This axle carries the roller that pulls an oven door shut, and slides with it in the walls of a steel channel. Widths are centred on the channel's middle.
- Roller: 8 mm wide, 4 mm bore, free to turn.
- Fork round the roller: cheeks 1.2 mm thick, 8.4 mm apart, with 4 mm holes.
- Walls: 1.5 mm thick, 20.8 mm over their outer faces at the slots. The slots are 4 mm wide and give 5 mm of travel.
- Round each slot is a flat recess 7 mm wide and 11.8 mm long. An oven panel lies 2.1 mm off its floor.
- The axle must not come out, nor clamp the walls.
- The cam presses the roller with up to 240 N, at up to 47° to the slots.
- 20,000 cycles, greased, 130 °C. Quantity: 500,000 a year.

Sliding and turning under load call for a hard surface, so the axle is 16MnCr5, cold headed, case hardened and zinc plated. At 3.8 mm it has 0.2 mm of play in slots, fork and roller. The part of the load across the slots goes out to the walls, and the part along them to the fork. Together they bend the axle at about 130 MPa, so strength does not ask for more.

The ends decide the rest. An ordinary rivet swells its shank when it is set, and could jam in the slot. This one has a hollow tail with a 0.7 mm wall, which rolls over outward and leaves the shank as it was. The tail stays soft for that.

Between the heads the shank is 21.2 mm long, 0.4 mm more than the walls measure, so nothing is clamped. The heads are 5.4 mm across and 0.8 mm high. They cover the 4 mm slot, run inside the 7 mm recess and stay clear of the panel.

The part in OpenSCAD (millimetres):

```openscad
// Axle.

$fn = 96;

WIDTH = 22;
AXLE_D = 4;
AXLE_OVAL_H = 0.6;
PLAY = 0.2;  // of a pin in a punched hole
END_PLAY = 0.4;  // of a free pin between its heads
AXLE_SHANK = [AXLE_D - PLAY, WIDTH - 2 * AXLE_OVAL_H + END_PLAY];
AXLE_HEAD = [5.4, 0.8];
HEAD_R = 0.5;
TAIL_WALL = 0.7;  // the pins that slide have hollow tails, rolled over without swelling the shank

shank_d = AXLE_SHANK[0];
shank_length = AXLE_SHANK[1];
head_d = AXLE_HEAD[0];
head_h = AXLE_HEAD[1];
half = shank_length / 2;
eps = 0.01;

module head() {
    rotate_extrude()
        polygon([
            [0, 0],
            [head_d / 2, 0],
            for (a = [0 : 3.75 : 90])
                [head_d / 2 - HEAD_R + HEAD_R * cos(a), head_h - HEAD_R + HEAD_R * sin(a)],
            [0, head_h]
        ]);
}

difference() {
    union() {
        cylinder(d = shank_d, h = shank_length + 2 * eps, center = true);
        translate([0, 0, half]) head();
        mirror([0, 0, 1]) translate([0, 0, half]) head();
    }
    // hollow tail
    translate([0, 0, -half - head_h - eps])
        cylinder(r = shank_d / 2 - TAIL_WALL, h = head_h + eps);
}
```
